A belt pulley is bolted to a motor at one end, and its free end needs support. Your part goes on that free end, keeps the belt from running off, and carries a bearing. Take the pulley's end face as zero, outward positive.

The pulley has a centring seat there, 15 mm across and 2.5 mm deep, with a 0.3 mm chamfer at its mouth. Three M4 cap screws on a 22 mm circle pass through your part and the pulley into the motor; their heads are 7 mm across and 4 mm high. The belt's back runs at about 19 mm radius. The bearing is 35 x 44 x 5 mm and lies at 3 to 8 mm. Its housing stands still and has a lip at 2 to 3 mm, with a 41 mm bore. Nothing may stand beyond 8 mm, the outer face of the leg.

The belt pulls with 1.92 kN in all, of which the bearing takes about 1.92 x 29.5 / 51 = 1.1 kN. The pulley carries the torque. We need ten a year.

One turned piece can be belt flange and bearing journal together. It is 6061, since the loads are modest, and anodised.

The flange is 42 mm across and 1.5 mm thick, so it stands 2 mm above the belt's back and ends 0.5 mm short of the housing's lip. A 37 mm shoulder sets the bearing at 3 mm, touching only its inner ring. The journal is 35.008 mm, a light press, and ends at 8 mm.

The screw heads must not stick out, so the journal is hollow: a 31 mm recess, 6.5 mm deep, takes the 4 mm heads and leaves a 2 mm wall.

The bearing's load reaches the pulley through a spigot, 14.98 mm across and 2 mm long. The chamfers on its tip and at the seat's mouth leave 1.4 mm of that bearing: 1,100 / (15 x 1.4) = 52 MPa, far below the yield of 6061-T6, about 240 MPa. Journal and rim are turned in one chucking, and the spigot is then cut with the journal held in soft jaws, so that the two run true.

The part in build123d (millimetres):

```python
"""Pulley disc."""

from math import cos, radians, sin
from build123d import *

CLEAR = {2: 2.2, 2.5: 2.7, 3: 3.4, 4: 4.3, 5: 5.3}
SEAT = 0.008                                        # a ball bearing's interference in its seat
LEAD = 0.3                                          # lead-in chamfer
OUT = 5
OUT_PCD = 22
SPIGOT_H = 2
THIGH_T = 4
THIGH_GAP = 40
BELT_W = 30
PULLEY_FLANGE_D = 42
PULLEY_FOOT = 4
PULLEY_W = BELT_W + 1
PULLEY_DISC_T = 1.5
OUTBOARD_ID = 35
OUTBOARD_W = 5
DISC_SPIGOT, DISC_SHOULDER, DISC_RECESS = 15, 37, 31
DISC_H = THIGH_GAP + 2 * THIGH_T - OUT - PULLEY_FOOT - PULLEY_W    # the disc and its bearing end flush with the outer thigh plate
OUTBOARD_Z = DISC_H - OUTBOARD_W


def polar(radius, angle, centre=(0, 0)):
    return (centre[0] + radius * cos(radians(angle)), centre[1] + radius * sin(radians(angle)))


def ring_of(radius, count, start=0, centre=(0, 0)):
    return [polar(radius, start + 360 * k / count, centre) for k in range(count)]


OUT_SCREWS = ring_of(OUT_PCD / 2, 6)
HIGH = (Align.CENTER, Align.CENTER, Align.MAX)


def chamfered(profile):
    """Corner points (r, z) of a turned profile; a third number breaks that corner."""
    points = []
    for k, corner in enumerate(profile):
        here = Vector(corner[:2])
        sides = [Vector(profile[(k + step) % len(profile)][:2]) for step in (-1, 1)]
        points += [here + (side - here).normalized() * corner[2] for side in sides] if len(corner) > 2 else [here]
    return [(p.X, p.Y) for p in points]


def half_section(profile):
    with BuildSketch(Plane.XZ) as section:
        Polygon(*chamfered(profile), align=None)
    return section.sketch


def drill(face, points, d, depth, mouth=0):
    """Holes into a face (a plane whose z points out of the piece, or the height of a top face), with a 90 degree mouth."""
    with Locations(face if isinstance(face, Plane) else Plane.XY.offset(face)), Locations(*points):
        Cylinder(d / 2, depth, align=HIGH, mode=Mode.SUBTRACT)
        if mouth:
            Cone(d / 2, mouth / 2, (mouth - d) / 2, align=HIGH, mode=Mode.SUBTRACT)


DISC_PROFILE = [(0, -SPIGOT_H), (DISC_SPIGOT / 2 - 0.01, -SPIGOT_H, LEAD), (DISC_SPIGOT / 2 - 0.01, 0), (PULLEY_FLANGE_D / 2, 0, LEAD), (PULLEY_FLANGE_D / 2, PULLEY_DISC_T),
                (DISC_SHOULDER / 2, PULLEY_DISC_T), (DISC_SHOULDER / 2, OUTBOARD_Z), ((OUTBOARD_ID + SEAT) / 2, OUTBOARD_Z), ((OUTBOARD_ID + SEAT) / 2, DISC_H, LEAD),
                (DISC_RECESS / 2, DISC_H, LEAD), (DISC_RECESS / 2, PULLEY_DISC_T), (0, PULLEY_DISC_T)]

with BuildPart() as disc:
    revolve(half_section(DISC_PROFILE), Axis.Z)
    drill(PULLEY_DISC_T, OUT_SCREWS[::2], CLEAR[4], PULLEY_DISC_T)

result = disc.part
```
